A six-axis arm of 254 kg stands on this part and is hoisted by it; measure from the arm's upright axis at floor level, x forward. Four M16 floor anchors stand on a 290 mm square, a reducer with a 190 mm spigot seats at z = 140 with nine M12 threads on a 150 mm circle facing down and must drain its grease from a 116 mm circle between two O-rings of 2 mm cord, a cable pipe with a 90 mm flange hangs in its middle, a plug plate closes the rear at x = -235, and a stop block of 76 x 64 mm, centred at x = -182 with its underside at z = 125, is struck sideways with 52 kN at about z = 150. The arm tilts it with up to 6 kN m and twists it with 2.4 kN m in work and 9.5 kN m when the block is struck, nothing but the block may rise above z = 135 outside a radius of 160 mm, and 1,200 are needed a year. Six M5 screws hold the plug plate, four 8 mm holes in the foot locate it on the floor, a 6 mm gauge pin at x = 148 sets the upright axis's zero, and two M5 screws inside and an M8 screw on the left side earth the arm.

The base has to be stiff, hollow for cables and heavy at the floor, where mass does no harm. Cast iron in a sand mould gives that in one piece, parted at the foot, with a core for the room inside.

The foot is 343 mm square and 24 mm thick. Tilting over a side pulls two anchors with 6 kN m / 0.29 m / 2 = 10 kN each; over a corner it pulls one with 6 kN m / 0.41 m = 14.6 kN. The blow on the stop block twists the foot with 52 kN x 0.182 m = 9.5 kN m, which puts 9.5 kN m / 0.205 m / 4 = 11.6 kN across each anchor. The roof keeps 22 mm under the heads of the nine reducer screws, which go in from below.

The stop block sits in a pocket 6 mm deep, so the pocket's wall takes the sideways push and not the screws: 52 kN / (76 x 6 mm) = 114 MPa in compression. The blow lands 22 mm above the middle of that wall, and the screws keep the block from tipping: 52 kN x 22 mm / 54 mm / 2 = 10.6 kN on each of the two that pull.

A ring channel, 6 mm deep in the reducer's seat, leads grease to a plug in the side. Four low pads take M12 lifting eyes. The seats, the bore and the rear face are milled.

The model, in CadQuery:

```python
"""Base."""

import math
import cadquery as cq

CENTRE = (0, 0)


def polar(radius, angle):
    return radius * math.cos(math.radians(angle)), radius * math.sin(math.radians(angle))


def bolt_circle(count, d):
    return [polar(d / 2, k * 360 / count) for k in range(count)]


def box(u0, v0, u1, v1):
    return [(u0, v0), (u1, v0), (u1, v1), (u0, v1)]


def octagon(u0, v0, u1, v1, cut):
    return [(u0 + cut, v0), (u1 - cut, v0), (u1, v0 + cut), (u1, v1 - cut), (u1 - cut, v1), (u0 + cut, v1), (u0, v1 - cut), (u0, v0 + cut)]


def inset(corners, by):
    """The corners of a box with every side moved inward."""
    (u0, v0), (u1, v1) = corners[0], corners[2]
    return box(u0 + by, v0 + by, u1 - by, v1 - by)


SMALL_CORD, SQUEEZE = 2, 0.2  # cord of the two O-rings beside the grease channel; share by which they are squeezed
J1_REDUCER_OUTPUT = 190
J1_REDUCER_CRANKS = 116  # circle of the three crank bores, by which grease passes from face to face
BASE_SQUARE, BASE_FOOT, BASE_CEILING, BASE_TOP = 343, 24, 116, 145
ANCHORS = box(-145, -145, 145, 145)  # for M16
LOCATING_HOLES = box(-162, -127, 162, 127)
LIFTING_EYES, LIFTING_SEAT = box(-110, -153, 110, 153), 66  # four slings hoist the arm, folded to J2 -40 and J3 80
BOX_BACK, BOX_HALF, BOX_TOP = -235, 120, 128  # connector box
STOP_RADIUS = 182
STOP_PAD = 131
STOP_SEAT = 125
STOP_HALF = (38, 32)
STOP_PLAN = box(-STOP_RADIUS - STOP_HALF[0], -STOP_HALF[1], STOP_HALF[0] - STOP_RADIUS, STOP_HALF[1])
J1_OUTPUT = 140
J1_MASTER_PIN = (148, 0)
MASTER_PIN_D = 6
FIT = 0.03
DRAFT = 0.022  # slope of cast walls from the parting of their mould, 1.25 degrees
PITCH = {5: 0.8, 8: 1.25, 10: 1.5, 12: 1.75}
PLANES = {"X": "YZ", "Y": "ZX", "Z": "XY"}  # sketch plane square to each axis


def on(side, level):
    return cq.Workplane(PLANES[side]).workplane(offset=level)


def rods(side, spots, d, start, end):
    """Cylinders between two levels."""
    return on(side, start).pushPoints(spots).circle(d / 2).extrude(end - start)


def slab(side, corners, start, end, radius):
    return on(side, start).polyline(corners).close().extrude(end - start).edges("|" + side).fillet(radius)


def lofted(rows):
    """A body through rows (level, corners, corner radius)."""
    wires = []
    for level, corners, radius in rows:
        face = cq.Face.makeFromWires(cq.Wire.makePolygon([cq.Vector(u, v, level) for u, v in corners], close=True))
        wires.append(face.fillet2D(radius, face.Vertices()).outerWire())
    return cq.Workplane(obj=cq.Solid.makeLoft(wires, True))


def drafted(corners, narrow, wide, radius):
    """A cast slab that has its outline at level narrow."""
    return lofted([(narrow, corners, radius), (wide, inset(corners, -DRAFT * abs(wide - narrow)), radius)])


def bore(d, top, floor, lead):
    """A bore about z with a chamfered mouth."""
    r = d / 2
    profile = [(0, floor), (r, floor), (r, top - lead), (r + lead, top), (0, top)]
    return cq.Workplane("XZ").polyline(profile).close().revolve(360, (0, 0, 0), (0, 1, 0))


def groove(d, width, top, floor):
    """A ring groove in a face, as wide as its cutter; d is its middle."""
    return on("Z", top).circle((d + width) / 2).circle((d - width) / 2).extrude(floor - top)


def taps(side, spots, d, top, end, fine=0):
    pitch = fine or PITCH[d]
    core = round(d - pitch + 0.001, 1)
    floor = end + math.copysign(2 * pitch, end - top)
    return [rods(side, spots, d, top, end), rods(side, spots, core, end, floor)]


CONNECTOR_SCREWS = [(y, z) for y in (-108, 0, 108) for z in (13, 115)]
BASE_EARTH, BASE_EARTH_FACE = [(86, 34), (-86, 34)], -190
OUTSIDE_EARTH = [(28, -181)]  # z, x
STOP_SCREWS = inset(STOP_PLAN, 10)
J1_OUTPUT_SCREWS = bolt_circle(9, 150)
PLUG_D, PLUG_PITCH, PLUG_SEAT = 10, 1, 16  # DIN 908 lubricant plugs
GREASE_WAY, CHANNEL_WIDTH, CHANNEL_DEPTH, GLAND_WIDTH, GLAND_DEPTH = 8.5, 10, 6, 16, (1 - SQUEEZE) * SMALL_CORD
J1_SUMP = polar(J1_REDUCER_CRANKS / 2, 100)
J1_DRAIN, J1_DRAIN_SEAT = (128, J1_SUMP[0]), 146  # z, x


def base_casting():
    half = BASE_SQUARE / 2
    foot = box(-half, -half, half, half)
    body = lofted([(0, foot, 24), (BASE_FOOT, inset(foot, 1), 24)]).faces(">Z").edges().fillet(4)
    body = body.union(
        lofted([(10, octagon(-164, -164, 164, 164, 82), 30), (122, octagon(-146, -146, 146, 146, 78), 50),
                (BASE_TOP, octagon(-118, -118, 118, 118, 68), 90)])
        .edges().filter(lambda e: abs(e.Center().z - 122) < 0.01).fillet(14)
    )

    # connector box
    wide = BOX_HALF + 3 * BOX_TOP / (BOX_TOP + 12)
    body = body.union(
        on("X", BOX_BACK)
        .polyline([(-wide, 0), (wide, 0), (BOX_HALF, BOX_TOP), (-BOX_HALF, BOX_TOP)]).close()
        .extrude(-90 - BOX_BACK)
        .edges("|X and >Z").fillet(10)
    )
    body = body.union(drafted(inset(STOP_PLAN, -11), STOP_PAD, BOX_TOP - 5, 8))
    body = body.union(drafted(box(J1_DRAIN[1] - 14, 100, J1_DRAIN[1] + 14, J1_DRAIN_SEAT + 2), J1_DRAIN[0] + 12, BASE_CEILING - 40, 5))
    for x, y in LIFTING_EYES:
        lug = drafted(box(-48, -15, 15, 15), LIFTING_SEAT, BASE_FOOT - 6, 14)
        body = body.union(lug.rotate((0, 0, 0), (0, 0, 1), math.degrees(math.atan2(y, x))).translate((x, y, 0)))
    body = body.union(cq.Workplane(obj=cq.Solid.makeCone(13, 10, BASE_TOP - BASE_FOOT, cq.Vector(*J1_MASTER_PIN, BASE_FOOT))))

    # hollow
    body = body.cut(
        lofted([(-1, octagon(-153, -153, 153, 153, 77), 30), (BASE_CEILING, octagon(-135, -135, 135, 135, 72), 30)])
        .faces(">Z").edges().fillet(8)
    )
    body = body.cut(slab("X", box(10 - BOX_HALF, 12, BOX_HALF - 10, BASE_CEILING - 1), BOX_BACK + 16, -70, 8))
    body = body.cut(slab("X", box(-100, 21, 100, 107), BOX_BACK, BOX_BACK + 20, 8))

    # bosses inside
    body = body.union(slab("Z", inset(STOP_PLAN, 2), BASE_CEILING - 7, BOX_TOP - 6, 8))
    body = body.union(rods("Z", STOP_SCREWS, 22, STOP_SEAT - 26, BOX_TOP - 6))
    for y in (-114, 79):
        body = body.union(slab("X", box(y, 8, y + 35, 41), BASE_EARTH_FACE - 1.5, BASE_EARTH_FACE + 18, 5))

    # a bar across the harness, with a tongue along it for a cable tie
    body = body.union(slab("Z", box(-98, 8, -86, 17), 40, 120, 3))
    body = body.union(slab("X", box(8.5, 45, 16.5, 55), -115, -92, 3))
    return body


BASE_CUTS = [
    rods("Z", J1_OUTPUT_SCREWS, 21, BASE_CEILING - 2, BASE_CEILING + 2),
    rods("Z", LOCATING_HOLES, 8, 0, BASE_FOOT + 1),
    slab("Z", box(-STOP_RADIUS - STOP_HALF[0] - 6, -STOP_HALF[1] - FIT, STOP_HALF[0] - STOP_RADIUS + 6, STOP_HALF[1] + FIT), STOP_PAD, STOP_SEAT, 5.5),
    bore(J1_REDUCER_OUTPUT, BASE_TOP, J1_OUTPUT, 1),
    bore(92, J1_OUTPUT, BASE_CEILING - 1, 0.5),
    groove(J1_REDUCER_CRANKS, GLAND_WIDTH, J1_OUTPUT, J1_OUTPUT - GLAND_DEPTH),
    groove(J1_REDUCER_CRANKS, CHANNEL_WIDTH, J1_OUTPUT - GLAND_DEPTH, J1_OUTPUT - CHANNEL_DEPTH),
    rods("Z", [J1_SUMP], GREASE_WAY - 0.5, J1_OUTPUT - CHANNEL_DEPTH, J1_DRAIN[0] - 1),
    rods("Z", J1_OUTPUT_SCREWS, 13.5, J1_OUTPUT, BASE_CEILING + 2),
    *taps("Z", STOP_SCREWS, 10, STOP_SEAT, STOP_SEAT - 18),
    rods("Z", [J1_MASTER_PIN], MASTER_PIN_D, BASE_TOP, BASE_TOP - 12),
    rods("Z", LIFTING_EYES, 34, LIFTING_SEAT + 1, LIFTING_SEAT - 2),
    *taps("Z", LIFTING_EYES, 12, LIFTING_SEAT - 2, LIFTING_SEAT - 26),
    rods("Z", ANCHORS, 36, BASE_FOOT + 1, BASE_FOOT - 2),
    rods("Z", ANCHORS, 18, 0, BASE_FOOT),
    *taps("X", CONNECTOR_SCREWS, 5, BOX_BACK, BOX_BACK + 9),
    rods("X", BASE_EARTH, 20, BASE_EARTH_FACE - 2, BASE_EARTH_FACE),
    *taps("X", BASE_EARTH, 5, BASE_EARTH_FACE, BASE_EARTH_FACE + 9),
    # a lubricant way with the seat and thread of its plug
    rods("Y", [J1_DRAIN], PLUG_SEAT, J1_DRAIN_SEAT + 4, J1_DRAIN_SEAT),
    *taps("Y", [J1_DRAIN], PLUG_D, J1_DRAIN_SEAT, J1_DRAIN_SEAT - 9, PLUG_PITCH),
    rods("Y", [J1_DRAIN], GREASE_WAY, J1_DRAIN_SEAT, J1_SUMP[1] - 6),
    rods("Y", OUTSIDE_EARTH, 22, BOX_HALF + 4, BOX_HALF),
    *taps("Y", OUTSIDE_EARTH, 8, BOX_HALF, BOX_HALF - 17),
]

result = base_casting()
for tool in BASE_CUTS:
    result = result.cut(tool, clean=False)
```
